Design the carrier that joins two rollers to a main pivot inside a ball robot. Datum: the ball's centre, x outward along the pivot, z square to the rollers' plane.

- Rollers: 30 mm across, hubs 10 mm long, on 5.5 mm pins parallel to z at x 145.5, y ±98.1.
- Pivot: two 22 × 7 mm bearings, at x 122.5 to 129.5 and 145 to 152, with a spacer between. A 12 mm washer and an M6 nut follow, up to x 160.6, and need a socket.
- A gear wheel lies against the part at x 124, centres on the inner bearing, and takes two M3 screws at y ±15.
- A motor pinion circles the pivot at 23 to 37 mm radius, up to x 131.5.
- A 4 × 2 mm magnet faces inward at x 136, y 38.
- Ring teeth pass at 184 mm radius.

A bump gives 260 N along x, or 13 N m at the inner bearing. Two a year, indoors.

Two pieces a year with bores and slots from several sides suit milling from 6061-T6 plate.

A straight bar, 14 mm wide and 18 mm high, runs at x 155, outside the pinion's path. Short arms lead from its ends to the pins. Their round ends reach 182.5 mm radius, 1.5 mm short of the ring's teeth. Pockets in both faces of the bar leave a 6 mm web between 3 mm walls, so weight comes out of the middle of the section.

Each end is a fork with an 11 mm gap for the 10 mm hub, between 3.5 mm cheeks.

Both bearings share one 22 mm bore, cut from the inner face in one pass, so they line up. It stops at a lip with a 19 mm hole, in which the nut is sunk and a socket still fits. The inner bearing stands out by 1.5 mm to centre the gear wheel. A small lug brings the magnet forward to x 136.

CAD program (OpenSCAD, mm):

```openscad
// Straight rocker.

$fn = 96;
eps = 0.01;

EDGE = 0.3;  // lead-in chamfers
B684 = [4, 9, 4, 5.6];
B608 = [8, 22, 7, 12.5];
TRACK_R = 190.5;
ROLLER_D = 30;
ROLLER_RIB = 2;
ROLLER_L = 2 * B684[2] + ROLLER_RIB;
ROLLER_PLAY = 0.04;
ROLLER_CIRCLE = TRACK_R - ROLLER_D / 2 - ROLLER_PLAY;
BAR_ANGLE = 34;
PIN_D = 5.5;
ARM_W = 14;
ARM_H = 18;
ARM_FILLET = 4.5;
ARM_SLOT = 8;  // pockets in both faces
ARM_WEB = 6;  // the web between them
FORK_GAP = ROLLER_L + 1;
FORK_DEPTH = 16.5;  // the depth counts from the pin
BAR_X = 155;
BAR_HALF = 72;
BAR_SLOT = [27, 66];
HUB_X = [124, BAR_X + ARM_W / 2];  // a round boss between two lugs, which are flush with the arms
HUB_W = 38;
HUB_D = 27;
HUB_LIP = 10;  // both bearings share one bore in the boss; it ends at this lip, in which the axle's nut is sunk
HUB_BORE = 19;
TAP_DEPTH = 9;  // blind M3 holes
HOME_Y = 38;
MAGNET = [4, 2];
GLUE = 0.1;
MAGNET_X = 136;  // the face of the lug that carries the magnet
MAGNET_LUG = 8;  // and its width
HUB_SCREW = 15;

function polar(radius, degrees) = [radius * cos(degrees), radius * sin(degrees)];

BAR_PIN = polar(ROLLER_CIRCLE, BAR_ANGLE);
BAR_HEADING = atan2(BAR_PIN[1] - BAR_HALF, BAR_PIN[0] - BAR_X);

// A slot between two centre points.
module slot(a, b, width) {
    hull()
        for (p = [a, b])
            translate(p) circle(d = width);
}

// A drilled hole with its 118 degree point, up the z axis.
module drill(d, depth) {
    rotate_extrude()
        polygon([[0, -eps], [d / 2, -eps], [d / 2, depth], [0, depth + 0.3 * d]]);
}

// A flat-bottomed seat with a lead-in, up the z axis.
module bore(d, depth) {
    translate([0, 0, -eps]) {
        cylinder(d = d, h = depth + eps);
        cylinder(r1 = d / 2 + EDGE + eps, r2 = d / 2, h = EDGE + eps);
    }
}

// Rounds all inside corners of a profile, as a cutter leaves them.
module blend(radius) {
    offset(r = -radius) offset(delta = radius) children();
}

// Cuts the forks at both ends of a rocker; pin and heading are those of the arm at +y.
module fork(pin, heading) {
    for (side = [1, -1])
        translate([pin[0], side * pin[1], 0]) rotate(side * heading) {
            cube([2 * FORK_DEPTH, 2 * ARM_W, FORK_GAP], center = true);
            cylinder(d = PIN_D, h = ARM_H + 2 * eps, center = true);
        }
}

// Sinks the slots into both faces of a rocker, down to its web.
module pockets() {
    for (side = [0, 1])
        mirror([0, 0, side])
            translate([0, 0, ARM_WEB / 2])
                linear_extrude(ARM_H) children();
}

module straight_outline() {
    blend(ARM_FILLET) {
        slot([BAR_X, -BAR_HALF], [BAR_X, BAR_HALF], ARM_W);
        for (side = [1, -1])
            slot([BAR_X, side * BAR_HALF], [BAR_PIN[0], side * BAR_PIN[1]], ARM_W);
        translate([HUB_X[0], -HUB_W / 2])
            square([HUB_X[1] - HUB_X[0], HUB_W]);
        translate([MAGNET_X, HOME_Y - MAGNET_LUG / 2])
            square([BAR_X - MAGNET_X, MAGNET_LUG]);
    }
}

module straight_slots() {
    for (side = [1, -1])
        slot([BAR_X, side * BAR_SLOT[0]], [BAR_X, side * BAR_SLOT[1]], ARM_SLOT);
}

module hub_section() {
    blend(ARM_FILLET) {
        square([HUB_W, ARM_H], center = true);
        circle(d = HUB_D);
    }
}

difference() {
    union() {
        linear_extrude(ARM_H, center = true) straight_outline();
        translate([HUB_X[0], 0, 0]) rotate([90, 0, 90])
            linear_extrude(HUB_X[1] - HUB_X[0]) hub_section();
    }
    pockets() straight_slots();
    fork(BAR_PIN, BAR_HEADING);
    translate([HUB_X[0], 0, 0]) rotate([0, 90, 0]) {
        bore(B608[1], HUB_X[1] - HUB_X[0] - HUB_LIP);
        translate([0, 0, -eps])
            cylinder(d = HUB_BORE, h = HUB_X[1] - HUB_X[0] + 2 * eps);
    }
    for (y = [HUB_SCREW, -HUB_SCREW])
        translate([HUB_X[0], y, 0]) rotate([0, 90, 0])
            drill(3, TAP_DEPTH);
    translate([MAGNET_X - eps, HOME_Y, 0]) rotate([0, 90, 0])
        cylinder(d = MAGNET[0] + GLUE, h = MAGNET[1] + eps);
}
```
